The tilt motor of a drone's camera mount is held on a 25 mm side arm by two split clamps. Four M3 × 40 bolts pass through both clamps into a tapped seat on the motor's side. This part lies on the opposite side, under the bolt heads, and ties the two clamps together.

Requirements, from the tilt axis:

- Bolts at ±22 mm along the arm and ±15.5 mm across it.
- The clamps are 30 mm through and have flat backs. The tapped seat is 4.5 mm thick, and the motor's base begins 3.5 mm beyond it, over the bolt ends.
- Peak motor torque 0.6 N·m, and about 9 N of weight.
- Keep the mass low, because it has to be balanced.
- Fifty a year.

The bolts decide the thickness. Of their 40 mm, 30 are in the clamps and 4.5 in the seat, which leaves 5.5 mm. A part thicker than that loses thread. A 2 mm part would let the tips stand out 3.5 mm and touch the motor. At 3 mm they stand out 2.5 mm, 1 mm clear.

The load is small: 0.6 N·m over clamps 44 mm apart is 14 N each. Phenolic laminate is strong enough and light, and a router cuts it from sheet with no tooling.

The outline is 53 × 40 mm with 4 mm corners, which puts 4.5 mm between each bolt's centre and the edges. A 32 × 20 mm window takes out the middle, where nothing bears, and leaves strips at least 10 mm wide between the bolts. The holes are 3.4 mm, for free M3 bolts.

The part in CadQuery (millimetres):

```python
"""Tilt cheek."""

import cadquery as cq

GIMBAL_T = 3
M3_CLEAR = 3.4
CLAMP_PITCH = 31
CLAMP_BOLTS = [(0, -CLAMP_PITCH / 2), (0, CLAMP_PITCH / 2)]
SIDE_CLAMP = 22
TILT_PLATE, TILT_BOLTS = (2 * SIDE_CLAMP + 9, 40), [(x, y) for x in (-SIDE_CLAMP, SIDE_CLAMP) for _, y in CLAMP_BOLTS]


def make_tilt_cheek():
    return (
        cq.Workplane("XY")
        .rect(*TILT_PLATE)
        .extrude(GIMBAL_T)
        .edges("|Z")
        .fillet(4)
        .cut(cq.Workplane("XY").slot2D(32, 20).extrude(GIMBAL_T))
        .cut(cq.Workplane("XY").pushPoints(TILT_BOLTS).circle(M3_CLEAR / 2).extrude(GIMBAL_T))
    )


result = make_tilt_cheek()
```
